Behind an instrument's touchscreen sits a small computer board, 65 x 56 mm and 29 g, that needs a carrier. Measured from the screen's middle, seen from the front, the display panel has a flat back with M3 threads at x ±57.5, y ±23. The board has holes for M2.5 on a 58 x 49 pattern about the same middle, and its near face must stand 8 mm off the panel's back. Two ribbon cables, up to 24 mm wide in y, come straight out of the panel at x = -43.5 and x = -55.5 and must reach the board unhurt. Another board begins at y = -34, and the panel ends at x ±67. It is dry in there, and nobody sees the part; 200 a year.

With 29 g to carry, stiffness hardly matters. What counts is a flat plate that holds small standoffs and doesn't cut cables. Galvanised steel 1 mm thick takes clinched standoffs and needs no paint inside a dry housing.

The plate is 126 x 64 mm, so it ends 2 mm above the neighbouring board. Four 3.4 mm holes at x ±57.5, y ±23 let it be clamped flat on the panel. Four 4.2 mm holes on the 58 x 49 pattern take M2.5 standoffs, 8 mm long and flush with the panel side, which sets the board's distance.

One opening, 20 x 28 mm about x = -49.5, passes both ribbons with 4 mm to spare beyond each. Its corners have a 3 mm radius, and the laser-cut blank is tumbled so that no burr can cut a ribbon.

The part in FreeCAD (millimetres):

```python
"""Display bracket."""

import FreeCAD as App
import Part
from FreeCAD import Vector

SCREEN_HEIGHT = 419
SPACERS = [(x, SCREEN_HEIGHT + y) for x in (-57.5, 57.5) for y in (-23, 23)]
BRACKET_SIZE, BRACKET_T = (126, 64), 1
COMPUTER_HOLES = (58, 49)
FLAT_CABLE_X, TAIL_X, FLAT_CABLE_SLOT = -43.5, -55.5, (20, 28)  # the LCD's flat cable and the touch glass's tail
CLEAR = {2.5: 2.9, 3: 3.4, 4: 4.5}
CLINCH_HOLE = 4.2
PLATE_CORNER = 3


def above(points, height):
    return [(x, h - height) for x, h in points]


def corners(width, length):
    return [(x * width / 2, y * length / 2) for x in (-1, 1) for y in (-1, 1)]


def rounded_plate(width, length, x=0):
    plate = Part.makeBox(width, length, BRACKET_T, Vector(x - width / 2, -length / 2, 0))
    upright = [e for e in plate.Edges if e.BoundBox.ZLength > BRACKET_T / 2]
    return plate.makeFillet(PLATE_CORNER, upright)


bracket = rounded_plate(*BRACKET_SIZE)
cutouts = [Part.makeCylinder(CLEAR[3] / 2, BRACKET_T, Vector(x, y, 0)) for x, y in above(SPACERS, SCREEN_HEIGHT)]
cutouts += [Part.makeCylinder(CLINCH_HOLE / 2, BRACKET_T, Vector(x, y, 0)) for x, y in corners(*COMPUTER_HOLES)]
cutouts.append(rounded_plate(*FLAT_CABLE_SLOT, x=(FLAT_CABLE_X + TAIL_X) / 2))
bracket = bracket.cut(cutouts)

result = bracket
Part.show(result)
```
